- Job: carries a 2.1 kg vibratory feeder on a machine's feeder table and locates it there.
- Datum: the table's rear edge, on the feeder's centreline; forward is positive.
- Table: flat, with 4 mm holes at +19 and +109 mm for standard dowels.
- Above: a channel with a flat 3 mm floor, 80 mm wide, and on that a base with four M4 threads at -21 and +56 mm, 12 mm either side of centre. The foot, channel and base are held together here.
- Below, behind the edge: a clamp jaw hangs on an M6 screw at -8 mm and an M5 shoulder screw at -33 mm. Its heel bears on the foot's underside and slides back as far as -51 mm.
- The lane height needs 10 mm between table and channel.
- Load: 21 N of shaking at 50 Hz, and up to 1,600 N in the M6 clamp screw.
- Dry indoor use; 500 a year.

Nothing may stand below the face that sits on the table except the dowels and the clamp, so the four M4 cap screws go up from below with their heads sunk in 8 mm counterbores, 4.5 mm deep. That leaves 5.5 mm of metal under each head.

A plain 6061 bar, 170 × 40 × 10 mm, does the job, with its holes machined on a mill. The thickness is the given 10 mm, and it gives the M6 clamp screw 10 mm of thread. At 40 mm wide, 4 mm remains outside each counterbore.

The rear end lies 51 mm behind the table's edge, so the jaw's heel is still fully supported when it is slid back. The front end runs 10 mm past the front dowel. The dowel holes are reamed to 3.98 mm for a press fit, because these two pins alone fix the feeder's place on the table.

CAD program (CadQuery, mm):

```python
"""Foot. x = 0 is 139 mm ahead of the table's rear edge; z = 0 is the face that sits on the table."""

import cadquery as cq

CLEAR = {3: 3.4, 4: 4.5, 6: 6.6}  # clearance holes by thread
CBORE_D, CBORE_DEPTH = 8, 4.5  # for M4 cap screws
FOOT_L, FOOT_W, FOOT_T, FOOT_X = 170, 40, 10, -105
FOOT_SCREWS = [(x, y) for x in (-160, -83) for y in (-12, 12)]
PINS = [(-120, 0), (-30, 0)]
PIN_SEAT = 3.98
TABLE_EDGE = -139
JAW_X = TABLE_EDGE - 8
SHOULDER_X = -25

foot = (
    cq.Workplane("XY")
    .box(FOOT_L, FOOT_W, FOOT_T, centered=(True, True, False))
    .translate((FOOT_X, 0, 0))
    .faces("<Z")
    .workplane(origin=(0, 0, 0))
    .pushPoints(FOOT_SCREWS)
    .cboreHole(CLEAR[4], CBORE_D, CBORE_DEPTH)
    .pushPoints(PINS)
    .hole(PIN_SEAT)
    .pushPoints([(JAW_X, 0)])
    .hole(6)
    .pushPoints([(JAW_X + SHOULDER_X, 0)])
    .hole(5)
)

result = foot
```
